Doses of 1 to 10 mL, right within 0.1 mL, leave our hand-pumped dispenser through this nozzle, pointing down.

Measure from the lower end of the tube that feeds it, down positive.
- Tube: 6 mm outside, 4 mm inside, soft FEP. The nozzle is held in its end and must seal there.
- Arm: a collar from 2.0 to 3.6 mm, with a 5.2 mm hole and a 4.6 mm slit for snapping in. Above and below it, down to 8 mm, the arm's bore is 6.2 mm.
- Tip cap: its bore is 5.83 mm at the rim, at 9.5 mm, narrows by 1 in 10 and ends at 23.2 mm. It wedges on and seals.

The collar must take the cap's 20 N, on or off. A full dose may take 2 s. Water, ethanol, bleach and hydrochloric acid, up to concentrated; steam at 121 °C. 20,000 a year.

The last drop is the risk to the dose. Water can hang from a tip 3.2 mm across up to about 74 µL (π x 3.2 mm x 0.072 N/m, over its weight). From the full 6 mm it could be 138 µL, more than the whole allowance. So the nozzle narrows to 3.2 mm, 18.5 mm below the tube.

The mouth is 1.6 mm. At 10 mL in 2 s, water leaves at 2.5 m/s, which costs about 0.03 bar in speed alone.

Above, a 6 mm shank with a 4.4 mm barb stretches the tube and seals. A neck 5 mm across and 2 mm long takes the arm's collar with 0.2 mm of play at each face.

From 8 mm down, the outside tapers by 1 in 10 over 6.5 mm, to match the cap.

ETFE bears the reagents and steam, and is moulded on a core pin. No seam crosses barb or taper, where it would leak.

CAD program (build123d, mm):

```python
"""Nozzle. Barbed in the tube's end. The arm's collar lies in its neck and takes the tip cap's push and pull.

z = 0 is the tube's lower end and z points up, so the brief's depths are negative here.
Each DROP counts down from the axis of the tube's level run, 26 mm higher.
"""

from build123d import *

TUBE_D = 6
TUBE_BORE = 4
TUBE_DROP = 26
TUBE_BARB, TUBE_BARB_L, TUBE_STEM = 4.4, 2.8, 4.02
NOSE_DROP = 34
COLLAR_DROP = 28
COLLAR_H = 1.6
NECK_D = 5
NOZZLE_L, NOZZLE_SHANK, NOZZLE_BORE = 18.5, 6, 1.6
TAPER, TAPER_L = 0.1, 6.5  # the seat of the tip cap, on the diameter


def half_section(*points, rounds=None):
    """Half the section of a round piece, from (radius, height); rounds gives a radius for the corners of that number."""
    with BuildSketch(Plane.XZ) as section:
        Polygon(*points, align=None)
        for corner, radius in (rounds or {}).items():
            fillet(section.vertices().sort_by_distance(points[corner])[0], radius)
    return section.sketch


def barbed(root, length):
    """The outline of a spigot for the tube: a stem that only steadies it, and the barb that grips and seals."""
    stem, end = TUBE_STEM / 2, root + length
    return (stem, root), (stem, end - TUBE_BARB_L - 0.2), (TUBE_BARB / 2, end - TUBE_BARB_L), (TUBE_BORE / 2 - 0.1, end)


r, neck, bore, seat = TUBE_D / 2, NECK_D / 2, NOZZLE_BORE / 2, TUBE_DROP - NOSE_DROP
over, under = TUBE_DROP - COLLAR_DROP + 0.2, TUBE_DROP - COLLAR_DROP - COLLAR_H - 0.2
with BuildPart() as nozzle:
    revolve(half_section((bore, -NOZZLE_L), (bore + 0.8, -NOZZLE_L), (r - TAPER_L * TAPER / 2, seat - TAPER_L), (r, seat), (r, under), (neck, under),
                         (neck, over), (r, over), (r, 0), *barbed(0, NOZZLE_SHANK), (bore + 0.4, NOZZLE_SHANK), (bore + 0.2, seat - TAPER_L)), Axis.Z)

result = nozzle.part
```
